A sheet-steel valve box, 280 x 200 mm and about 5 kg with its contents, rides on a moving robot arm and may see three times its weight. From the centre of the box floor, four posts with M6 screws stand at x -7 and 89, y ±22, only 22 mm above the arm, so nothing under the box can be held with a spanner. Through the 1.9 mm floor come M5 screws at x -70 and 104, y ±84, two M4 valve screws at x -38 and 18, y 82, and an M6 hose-clip screw at (85, -45). We need 500 supports a year that carry the floor on the posts and hold all of these screws.

The posts stand 44 mm apart under a box 200 mm wide, so thin sheet alone would flex at every move. A flat plate under the floor spreads the load. At three times its weight the box pulls with 150 N; if all of that hangs on one row of floor screws, 62 mm outside the posts, the plate sees 150 × 62 / 1,215 mm³ = about 8 MPa.

Thread length, more than strength, settles the thickness. At 6.35 mm the plate gives M4, M5 and M6 screws at least one diameter of thread, so every screw is driven from inside the box and no nut is needed below.

I laser-cut it from S355, 194 x 188 mm with 10 mm corners, which leaves 10 mm beyond the floor screws. Four 6.6 mm holes pass the post screws. The rest are drilled and tapped, and the plate is powder-coated.

The model, in CadQuery:

```python
"""Box plate."""

import cadquery as cq

PLATE = 6.35
CLEARANCE = {3: 3.4, 4: 4.5, 5: 5.5, 6: 6.6, 8: 9, 10: 11, 16: 18}
POSTS = [(x, y) for x in (60, 156) for y in (-22, 22)]
VALVE_BOX_X = 67

VALVE_AT = (-10, 82)
VALVE_PITCH = 56
VALVE_SCREWS = [(VALVE_AT[0] + side * VALVE_PITCH / 2, VALVE_AT[1]) for side in (-1, 1)]
BOX_CLIP_SCREW = (85, -45)
BOX_POSTS = [(x - VALVE_BOX_X, y) for x, y in POSTS]
FLOOR_SCREWS = [(x, y) for x in (-70, 104) for y in (-84, 84)]

(x0, y0), *_, (x1, y1) = FLOOR_SCREWS

plate = (
    cq.Workplane("XY")
    .moveTo((x0 + x1) / 2, (y0 + y1) / 2)
    .rect(x1 - x0 + 20, y1 - y0 + 20)
    .extrude(PLATE)
    .edges("|Z")
    .fillet(10)
    .faces(">Z")
    .workplane(origin=(0, 0, 0))
    .pushPoints(BOX_POSTS)
    .hole(CLEARANCE[6])
    .pushPoints(VALVE_SCREWS)
    .hole(4)
    .pushPoints(FLOOR_SCREWS)
    .hole(5)
    .pushPoints([BOX_CLIP_SCREW])
    .hole(6)
)

result = plate
```
